Design the ring that carries the iris setting of a camera lens from the outer grip to a drive pin; 8,000 a year. It turns 85° on an anodised barrel, 36.87 mm across, between a rim at z 7.6 and a shoulder at z 20.4 (z forward from the camera flange), over a 1 mm O-ring in a 35.3 mm groove at z 12.8 that wants about 15% squeeze. The 2.2 mm pin stands out radially at 137.5° to a radius of 19.77 mm; its centre moves between z 17.2 and 19.1 with focusing, and it is already in place when the ring is slid on from behind. The grip has a 40 mm bore, three M2 screws at z 10.4, and an M2.5 lock screw at z 16.2 and 331° that must reach the barrel, even if the grip is set a degree or so off.

The ring is turned from 6061 and hard anodised, which gives it a surface that can run on the anodised barrel. A 37 mm bore leaves 0.85 mm for the O-ring's 1 mm cord, the 15% asked for. The 0.13 mm of play on the barrel shrinks to about 0.1 mm with the coats, and leaves room for the slight bend that the grip's screws cause.

It spans z 7.7 to 20.3, with 0.1 mm free at each end. Two notches open to the front, so the ring slides over the pin from behind. The pin's notch is 2.3 mm wide, 0.05 mm a side, for little lost motion. The lock screw's is 3.8 mm, which allows the grip to be set nearly 2° either way. Both stop at z 14.5, so the bore stays whole over the O-ring. Their floors still have to pass over the O-ring as the ring is slid on, and it stands 0.15 mm proud of the bore until then. The notches' sides wipe it too, as the ring is turned to find the pin. Sharp edges at the bore could nick it, so those of floors and sides are all bevelled by at least 0.2 mm, which is more than the O-ring stands proud.

A groove 0.3 mm deep at z 10.4 keeps screw marks below the surface that the grip slides on.

The part in OpenSCAD (millimetres):

```openscad
// Iris ring.

$fn = 360;

EDGE = 0.2;  // edge break
SLIP = 0.04;
END_PLAY = 0.1;
HARD_COAT = 0.03;  // what the iris ring's coat takes from a fit
MOUNT_Z = 4.8;
GRIP_D = 44.5;
GRIP_BORE = 40;
SCREW_ANGLES = [90, 210, 330];  // the grip's set screws, measured on the grip
IRIS_SCREW_Z = 10.4;
IRIS_GRIP_TURN = 1;
TRACK_W = 2.4;  // groove for the tips of the grips' set screws
TRACK_DEPTH = 0.3;
LOCK_ANGLE = SCREW_ANGLES[2];
IRIS_RIM = [MOUNT_Z, 7.6];
BARREL_D = 37;
SHOULDER_Z = 20.4;
IRIS_RING_D = GRIP_BORE - SLIP - HARD_COAT;
IRIS_RING = [IRIS_RIM[1] + END_PLAY, SHOULDER_Z - END_PLAY];
FORK_Z = 14.5;
IRIS_TURN = 85;
PIN_ANGLE = 180 - IRIS_TURN / 2;
// notches in the iris ring: angle, width, floor
FORKS = [
    [PIN_ANGLE, 2.3, FORK_Z],                    // iris pin
    [LOCK_ANGLE + IRIS_GRIP_TURN, 3.8, FORK_Z],  // thumbscrew
];

// Cutter for a groove at z around a diameter d.
module track(d, z, w = TRACK_W, depth = TRACK_DEPTH) {
    rotate_extrude()
        translate([d / 2 - depth, z - w / 2])
            square([depth + 1, w]);
}

// Cutter for a radial notch, open to the front, with its edges at the bore broken for the O-ring.
module notch(angle, w, floor_z) {
    translate([0, 0, floor_z])
        rotate([0, 0, angle]) {
            translate([0, -w / 2, 0])
                cube([GRIP_D, w, GRIP_D]);
            // narrows outward, to the notch's own size at EDGE beyond the bore
            translate([BARREL_D / 2 + EDGE - 1, 0, GRIP_D / 2])
                rotate([90, 0, 90])
                    linear_extrude(height = 1.5, scale = [(w - 1) / (w + 2), (GRIP_D - 1) / (GRIP_D + 2)])
                        square([w + 2, GRIP_D + 2], center = true);
        }
}

// Ring between two radii and two heights, with all four edges chamfered.
module chamfered_ring(r_in, r_out, rear, front, c) {
    rotate_extrude()
        polygon([
            [r_in + c, rear],
            [r_out - c, rear],
            [r_out, rear + c],
            [r_out, front - c],
            [r_out - c, front],
            [r_in + c, front],
            [r_in, front - c],
            [r_in, rear + c],
        ]);
}

difference() {
    chamfered_ring(BARREL_D / 2, IRIS_RING_D / 2, IRIS_RING[0], IRIS_RING[1], EDGE);
    track(IRIS_RING_D, IRIS_SCREW_Z);
    for (fork = FORKS)
        notch(fork[0], fork[1], fork[2]);
}
```
